Design the pressure tube for an underwater zoom camera that works at 300 m in sea water. The camera block is 44 x 42 mm in section, on feet 64 mm across. A cap closes each end, with its shoulders 130 mm apart; the caps' O-rings, which stand 78 mm across in their grooves, seal in a 77 mm bore, 15 mm in from each end. Three M3 threads in each cap, 120 degrees apart, lie 5.5 mm from the end. A split clamp and a lamp plate grip the outside and will be bored to suit, up to 95 mm. 24 a year.

A plain tube resists 3.0 MPa best, and its seal bores want turning, so it is turned from 6061-T6 and painted. The outside is 88.5 mm, which gives a 5.75 mm wall. Hoop stress is 3.0 x 88.5 / (2 x 5.75) = 23 MPa, and elastic collapse lies above 40 MPa, so the wall has room to spare for countersunk screws and the clamp's grip.

Water pushes the caps inward against the ends, so three M3 screws an end only keep them on at the surface. Their holes break into the bore, and an O-ring dragged over a hole's edge would be cut. Each mouth is therefore opened to 78.5 mm for 8.5 mm, past the screws. A short cone, about 20 degrees a side, then squeezes the ring down into the 77 mm bore. The countersinks are slightly oversize, so the heads lie below the surface.

The part in build123d (millimetres):

```python
"""Camera housing. The tube lies along z, with its ends at -18 and 112."""

import math
from collections import namedtuple
from build123d import *

def sin(a):
    return math.sin(math.radians(a))


def cos(a):
    return math.cos(math.radians(a))


CLEAR = {3: 3.4, 4: 4.5, 5: 5.5, 6: 6.6}
SINK = 2.24  # ISO 10642 head, times the thread
CAMERA_D, CAMERA_BORE, CAMERA_Z, CAMERA_SCREW = 88.9, 77, (-18, 112), 5.5
CAMERA_MOUTH, CAMERA_MOUTH_DEEP = 78.5, 8.5  # wider than the O-rings where the screws break through
BASE = (Align.CENTER, Align.CENTER, Align.MIN)
Drilling = namedtuple("Drilling", "at along d depth tap thread sink ream", defaults=(0, 0, 0, False))


def polar(r, angle, z=0):
    return Vector(r * cos(angle), r * sin(angle), z)


def radial(d, angle, z):
    return polar(d / 2, angle, z), polar(-1, angle)


def drill(holes):
    for hole in holes:
        with Locations(Plane(Vector(hole.at), z_dir=hole.along)):
            Cylinder(hole.d / 2, hole.depth, align=BASE, mode=Mode.SUBTRACT)
            if hole.tap:
                Cylinder(hole.tap / 2, hole.thread, align=BASE, mode=Mode.SUBTRACT)
            if hole.sink:
                Cone(hole.sink / 2, 1, hole.sink / 2 - 1, align=BASE, mode=Mode.SUBTRACT)


def turn(outline, mode=Mode.ADD):
    """Revolves an outline of (diameter, z) about z; a third number chamfers that corner, or rounds it if negative."""
    with BuildSketch(Plane.XZ, mode=Mode.PRIVATE) as section:
        with BuildLine():
            Polyline(*[(p[0] / 2, p[1]) for p in outline], close=True)
        make_face()
        for d, z, size in (p for p in outline if len(p) == 3):
            corner = section.vertices().sort_by_distance((d / 2, z, 0))[0]
            chamfer(corner, size) if size > 0 else fillet(corner, -size)
    revolve(section.sketch, Axis.Z, mode=mode)


CAMERA_SCREWS = [(a, z) for z in (CAMERA_Z[0] + CAMERA_SCREW, CAMERA_Z[1] - CAMERA_SCREW) for a in (60, 180, 300)]
CAMERA_HOLES = [Drilling(*radial(CAMERA_D - 0.4, a, z), CLEAR[3], 7, sink=3 * SINK + 0.4) for a, z in CAMERA_SCREWS]


def camera_mouth(z, way):
    return [(CAMERA_MOUTH, z), (CAMERA_MOUTH, z + way * CAMERA_MOUTH_DEEP), (CAMERA_BORE, z + way * (CAMERA_MOUTH_DEEP + 2))]


outline = [(CAMERA_D - 0.4, CAMERA_Z[0]), (CAMERA_D - 0.4, CAMERA_Z[1]), *camera_mouth(CAMERA_Z[1], -1), *camera_mouth(CAMERA_Z[0], 1)[::-1]]
holes = CAMERA_HOLES

with BuildPart() as piece:
    turn(outline)
    drill(holes)

result = piece.part
```
